Needed: 6,000 a year of a toothed shaft that guides one gripper finger and keeps it in step with the other. Measure from the shoulder that meets the finger. A hardened washer, 1.5 mm thick with a 5.02 mm bore, and the finger go over the end; an M5 nut bears 5.7 mm out and pulls 1,500 N. A 2 mm cross pin in the finger's slot, 2.8 mm out, must hold the teeth square.

Inward, the pinion's axis lies 28 to 38 mm from the shoulder over the stroke, and 9.1 mm from the shaft's axis. It has module 0.5, 26 teeth and 20 degrees, and is 5 mm wide. Bushes of 6 mm bore fill 15.5 to 21.5 mm on both sides of it, with scraper lips at 23.5 mm that need round shaft. The finger brings up to 1,100 N mm of bending, shared with a second shaft. The air is dusty.

One shaft does two jobs here, so its round surface has to survive beside the teeth. It is turned from cold-drawn 303 bar, which resists rust and yields at 400 MPa, then toothed and ground to 5.96 mm for the bushes.

Eleven tooth gaps are centred 33 mm from the shoulder. They reach 13.4 mm from the pinion's axis at the stroke's ends, 2 mm short of a bush. The shaft runs 66 mm inward from the shoulder, so its tail stays 4.5 mm beyond the far lip when the finger is out. Spanner flats end 4 mm from the shoulder, just outside the near lip when it is in.

The 4.98 mm shank locates the finger, and a 2.02 mm cross hole takes the pin. An undercut lets the washer seat. Under nut and bending together, the 3.9 mm thread relief is the most stressed section: 126 MPa from the nut, and 189 MPa more if this shaft took all the bending.

The part in OpenSCAD (millimetres):

```openscad
// Rack.

$fn = 96;
eps = 0.01;

STROKE = 10;  // of each finger
GAP_CLOSED = 56;
MID_STROKE = (GAP_CLOSED + STROKE) / 2;  // from the shoulder to the middle of the teeth
RACK_Y = 9.1;
GUIDE_D = 6;  // bore of the bushes
PLAY = 0.04;  // of running and locating fits
SHAFT_D = GUIDE_D - PLAY;
M5 = [5, 0.8, 4.2];
LEAD = 0.3;  // lead-in chamfer
SMALL_EDGE = 0.2;  // broken edge
STUB_D = M5[0];
STUB_L = 12;
CLAMP_D = STUB_D + 0.02;  // bore of finger and shoulder washer: it passes the crests of M5-6g with the shank's play
SHANK_D = CLAMP_D - PLAY;
SHANK_L = 4.7;
RELIEF_W = 1.3;
RELIEF_D = 3.9;
THREAD_LEAD = 0.6;
SHOULDER_D = SHAFT_D - 0.1;  // bears 210 MPa from the nut and 60 from half the finger's bending; the cold-drawn bar yields at 400
// lets the shoulder washer seat
UNDERCUT_D = 4.5;
UNDERCUT_W = 1;
UNDERCUT_FLAT = 0.3;
SHAFT_L = 2 * MID_STROKE;  // from the shoulder to the free end
// for a 5 mm spanner, 3 thick, with the fingers open
FLATS_AF = 5;
FLATS_W = 3.2;
FLATS_MARGIN = 0.8;
WASHER_T = 1.5;
KEY_D = 2;
KEY_HOLE_D = KEY_D + 0.02;
KEY_ROOM = 0.3;  // from the pin to the washer, and to the slot's floor
KEY_Z = WASHER_T + KEY_ROOM + KEY_D / 2;  // from the shoulder
MODULE = 0.5;
TEETH = 26;
PRESSURE_ANGLE = 20;
PITCH_R = MODULE * TEETH / 2;
TOOTH_PITCH = PI * MODULE;
RACK_GAPS = 11;

// The half section that a round feature is revolved from, through points [diameter, z].
module half_section(points) {
    polygon([for (p = points) [p[0] / 2, p[1]]]);
}

// The half section of a shaft with its shoulder at z = 0 and its M5 end above.
module shaft_section() {
    thread_start = SHANK_L + RELIEF_W;
    half_section([
        [0, STUB_L],
        [STUB_D - 2 * THREAD_LEAD, STUB_L],
        [STUB_D, STUB_L - THREAD_LEAD],
        [STUB_D, thread_start],
        [RELIEF_D, thread_start],
        [RELIEF_D, SHANK_L],
        [SHANK_D - 2 * SMALL_EDGE, SHANK_L],
        [SHANK_D, SHANK_L - SMALL_EDGE],
        [SHANK_D, UNDERCUT_W],
        [UNDERCUT_D, UNDERCUT_FLAT],
        [UNDERCUT_D, 0],
        [SHOULDER_D, 0],
        [SHAFT_D, -SMALL_EDGE],
        [SHAFT_D, LEAD - SHAFT_L],
        [SHAFT_D - 2 * LEAD, -SHAFT_L],
        [0, -SHAFT_L]
    ]);
}

// What two flats take off a shaft, seen along it.
module spanner_flats() {
    for (side = [-1, 1])
        translate([side * (FLATS_AF + GUIDE_D) / 2, 0])
            square(GUIDE_D, center = true);
}

pitch_line = PITCH_R - RACK_Y;
flank = tan(PRESSURE_ANGLE);
root = 1.25 * MODULE;
top = -MODULE;

// One gap between teeth, from its middle on the pitch line.
module tooth_gap() {
    polygon([for (p = [[top, -1], [root, -1], [root, 1], [top, 1]])
        [p[0], p[1] * (TOOTH_PITCH / 4 - p[0] * flank)]]);
}

// The key's hole, countersunk at its mouth; z points out of the metal.
module key_hole() {
    sink_r = KEY_HOLE_D / 2 + SMALL_EDGE;
    translate([0, 0, -SHANK_D - eps])
        cylinder(d = KEY_HOLE_D, h = SHANK_D + 2 * eps);
    translate([0, 0, -sink_r])
        cylinder(r1 = 0, r2 = sink_r + eps, h = sink_r + eps);
}

difference() {
    rotate_extrude()
        shaft_section();

    translate([0, 0, -FLATS_MARGIN - FLATS_W])
        linear_extrude(height = FLATS_W)
            spanner_flats();

    rotate([90, 0, 90])
        linear_extrude(height = 2 * GUIDE_D, center = true)
            for (i = [0 : RACK_GAPS - 1])
                translate([pitch_line, -MID_STROKE + (i - (RACK_GAPS - 1) / 2) * TOOTH_PITCH])
                    tooth_gap();

    translate([0, SHANK_D / 2, KEY_Z])
        rotate([-90, 0, 0])
            key_hole();
}
```
